Upper half of the case of a slide-out battery; it also carries the catch that locks the pack in.

- Datum: x inward from the pack's outer end face, y from the middle of the cells' length, z up from the cells' axes, where the lower half meets it.
- Six cells 18.4 x 65 lie along y, at x 11.6 and every 18.6 after it, with 0.3 strips on their ends. One lead runs along the +y wall, and another rounds the last cell at the -y wall.
- The lower half has two tapered pegs, 1.4 across and 1.8 high, at x 115.8, y ±33.
- A board 64 x 18 x 1 stands across the inner end, its contact face at x 119.2. Four spring pins reach it within y ±8, z ±1.
- Bay: x to 120.9, y ±35.5, roof at z 11 from x 1.4 inward. A slot in the roof (x to 21, y 22 to 33.5) gives room to z 13.6.
- A latch tooth stands at x 2.4 to 6.4, y 27.6 to 31.1, above z 11. It yields 4 toward -y and springs back. The pack pushes out on it with 5.5 N.
- The case opening reaches z 13.6 and should look closed.
- 1,500 a year; -10 to 50 °C.

It must hold cells, insulate them and not feed a fire, so it is moulded in flame-retardant PC-ABS. That also welds ultrasonically to a lower half of the same plastic, with no screws in the way of the cells. A flat rim would spread the vibration over the wall's whole 1.5 mm and melt only in patches. So a pointed ridge 0.4 mm high and 0.5 mm wide runs along the middle of the wall, broken only at the window for the spring pins. It meets the lower half first and melts to make the weld. Until then it holds the halves 0.4 mm apart, and 1.4 mm of the 1.8 mm pegs still guides them. Its section of 0.11 mm² spreads over the 1.5 mm wall as a film of about 0.07 mm.

The roof is 1.2 mm thick with its top at z 10.6. That leaves 0.2 mm over the cells and 0.4 mm under the bay's roof, of which the weld's film can take about 0.07 mm. Side walls are 1.5 mm with 0.5° of draft. Two cradles 1 mm wide, at y ±16, hold the cells apart. Short ribs on the -y wall, at the first five cells, stop the cell strips, and the lower half has such ribs on the +y wall, so both leads keep their gaps.

The catch rises 2.7 mm through the roof slot. Its 17° ramp pushes the tooth aside as the pack slides in, and its square end then stops 0.1 mm from the tooth. They overlap by 3.5 mm, so 4 mm of latch travel frees the pack. A thin upright lip at the outer end closes the case opening up to z 13.3.

CAD program (FreeCAD, mm):

```python
"""Battery lid. The brief's datum lies at x -64.4, y -30.6, z 23.4 here; the axes point the same way."""

import FreeCAD as App
import Part
from FreeCAD import Vector
import math

SIDES = (1, -1)  # toward +y, toward -y
HALF_WIDTH = 71.5
BUMPER = 7.0
BODY_X = HALF_WIDTH - BUMPER
SHELL_T = 1.5
INNER_X = BODY_X - SHELL_T
PACK_X1 = 56.5
PACK_Y0 = -66.0
PACK_Y1 = 4.8
PACK_Z1 = 34.0
PACK_SEAM, PACK_FACE_TOP, PACK_FACE_Y, PACK_Y = 23.4, 36.7, 3.0, (PACK_Y0 + PACK_Y1) / 2
CELL_D, CELL_L, CELL_PITCH, STRIP_T = 18.4, 65.0, 18.6, 0.3  # IEC 18650
CELL_X, CRADLE_Y, CRADLE_T = [-52.8 + CELL_PITCH * k for k in range(6)], [PACK_Y + s * 16.0 for s in SIDES], 1.0
GUARD_BOARD_X = 54.8
LATCH_X1 = -58.0
PACK_WINDOW, PACK_GROOVE = (PACK_Y, PACK_SEAM, 17.0, 6.0), [(-BODY_X, PACK_SEAM - 0.3), (-BODY_X + 0.4, PACK_SEAM), (-BODY_X, PACK_SEAM + 0.3)]
PACK_PEGS = [(GUARD_BOARD_X - 3.4, PACK_Y + s * 33.0) for s in SIDES]  # locate the halves for welding
TOOTH_Y = -3.0
RAMP_X = -44.0
UP = Vector(0, 0, 1)


def outline(corners, z):
    """A wire through corners (x, y), or (x, y, radius) where they are rounded."""
    bends = []
    for a, b, c in zip(corners[-1:] + corners, corners, corners[1:] + corners[:1]):
        corner = Vector(b[0], b[1], z)
        radius = b[2] if len(b) > 2 else 0
        if radius:
            one = (Vector(a[0], a[1], z) - corner).normalize()
            two = (Vector(c[0], c[1], z) - corner).normalize()
            half = one.getAngle(two) / 2
            reach = radius / math.tan(half)
            middle = corner + (one + two).normalize() * (radius / math.sin(half) - radius)
            bends.append((corner + one * reach, middle, corner + two * reach))
        else:
            bends.append((corner,))
    edges = []
    for before, bend in zip(bends[-1:] + bends, bends):
        edges.append(Part.LineSegment(before[-1], bend[0]).toShape())
        if len(bend) == 3:
            edges.append(Part.Arc(*bend).toShape())
    return Part.Wire(edges)


def oblong(u0, u1, v0, v1, radius=0):
    return [(u0, v0, radius), (u1, v0, radius), (u1, v1, radius), (u0, v1, radius)]


def centred(u, v, width, height, radius=0):
    return oblong(u - width / 2, u + width / 2, v - height / 2, v + height / 2, radius)


def inset(corners, by, least=0.6):
    """Anticlockwise corners with every side moved inward."""
    moved = []
    for a, b, c in zip(corners[-1:] + corners, corners, corners[1:] + corners[:1]):
        one, two = (Vector(p[1] - q[1], q[0] - p[0], 0).normalize() for p, q in ((a, b), (b, c)))
        point = Vector(b[0], b[1], 0) + (one + two) * (by / (1 + one.dot(two)))
        radius = max(b[2] - by, least) if len(b) > 2 and b[2] else 0
        moved.append((point.x, point.y, radius))
    return moved


def prism(corners, start, end, draft=0):
    """An anticlockwise outline extruded along z, narrowing by draft from start to end."""
    if not draft:
        return Part.Face(outline(corners, start)).extrude(UP * (end - start))
    narrowed = inset(corners, abs(end - start) * math.tan(math.radians(draft)), 0)
    return Part.makeLoft([outline(corners, start), outline(narrowed, end)], True, True)


def prism_y(corners, start, end):
    """Corners (x, z) extruded along y."""
    points = [Vector(x, start, z) for x, z in corners]
    return Part.Face(Part.makePolygon(points + points[:1])).extrude(Vector(0, end - start, 0))


def octagon(centre, across_flats):
    radius = across_flats / 2 / math.cos(math.radians(22.5))
    angles = [math.radians(22.5 + 45 * k) for k in range(8)]
    return [(centre[0] + radius * math.cos(a), centre[1] + radius * math.sin(a)) for a in angles]


def pack_half(outer_z, inner_z):
    """A half shell of the battery, from the seam outward. Two cradles and the ribs along one wall hold the cells; a lead runs along the other."""
    face, ribbed = 0.1 - BODY_X, math.copysign(1, PACK_SEAM - inner_z)
    plan = [(face, PACK_Y0, 1), (PACK_X1, PACK_Y0, 1), (PACK_X1, PACK_Y1, 1), (LATCH_X1, PACK_Y1), (face, PACK_FACE_Y, 1)]
    half = prism(plan, PACK_SEAM, outer_z, 0.5)
    hollow = prism(inset(plan, 1.5), PACK_SEAM, inner_z, 0.5)
    floor_edges = [e for e in hollow.Edges if all(abs(v.Z - inner_z) < 0.001 for v in e.Vertexes)]
    half = half.cut(hollow.makeFillet(0.4, floor_edges))

    cradles = [prism(oblong(face + 1, CELL_X[-1] + CELL_D / 2, y - CRADLE_T / 2, y + CRADLE_T / 2), inner_z, (inner_z + PACK_SEAM) / 2, 0.5) for y in CRADLE_Y]
    half = half.fuse(cradles).removeSplitter()
    half = half.cut([prism_y(octagon((x, PACK_SEAM), CELL_D), CRADLE_Y[1] - 1, CRADLE_Y[0] + 1) for x in CELL_X])

    supports = [prism(centred(x, PACK_Y + ribbed * (CELL_L / 2 + STRIP_T + 1), 1.2, 2), inner_z, PACK_SEAM, 0.5) for x in CELL_X[:5]]
    for s in SIDES:  # slots for the protection board
        y0, y1 = sorted((PACK_Y + s * 28, PACK_Y + s * 34.6))
        supports.append(prism(oblong(GUARD_BOARD_X - 2.3, PACK_X1 - 0.8, y0, y1), inner_z, PACK_SEAM, 0.5))
    length = abs(PACK_SEAM - inner_z)
    way = UP * math.copysign(1, PACK_SEAM - inner_z)
    for x, y in PACK_PEGS:
        supports.append(Part.makeCone(3.6 / 2, 3.6 / 2 - length * math.tan(math.radians(0.5)), length, Vector(x, y, inner_z), way))
    half = half.fuse(supports).removeSplitter()

    # Ridge along the middle of the rim, drawn as moulded; it melts to make the weld, and the window breaks it
    sharp = [c[:2] for c in plan]
    ridge = prism(inset(sharp, 0.5), PACK_SEAM, PACK_SEAM - 0.4, 30)
    ridge = ridge.cut(prism(inset(sharp, 1.0), PACK_SEAM, PACK_SEAM - 0.4, -30))
    half = half.fuse(ridge)

    board = prism(oblong(GUARD_BOARD_X - 1.1, GUARD_BOARD_X + 0.3, PACK_Y - 32.2, PACK_Y + 32.2), PACK_SEAM, inner_z, 0.5)
    y, z, width, height = PACK_WINDOW
    window = Part.makeBox(PACK_X1 + 1 - GUARD_BOARD_X, width, height, Vector(GUARD_BOARD_X, y - width / 2, z - height / 2))
    groove = prism_y(PACK_GROOVE, PACK_Y0, PACK_Y1)
    return half.cut(board).cut(window).cut(groove)


lid = pack_half(PACK_Z1, PACK_Z1 - 1.2)
lid = lid.cut([Part.makeCylinder(1.5 / 2, 2.5, Vector(x, y, PACK_SEAM)) for x, y in PACK_PEGS])
front = prism(oblong(-BODY_X + 0.2, -INNER_X - 0.1, PACK_Y0 + 1, PACK_FACE_Y - 1, 0.5), PACK_Z1, PACK_FACE_TOP)
catch = prism([(LATCH_X1 + 0.1, TOOTH_Y), (RAMP_X, 1.2), (RAMP_X, 2.2), (LATCH_X1 + 0.1, 2.2)], PACK_Z1, PACK_FACE_TOP)  # ramped catch

result = lid.fuse([front, catch]).removeSplitter()
Part.show(result)
```
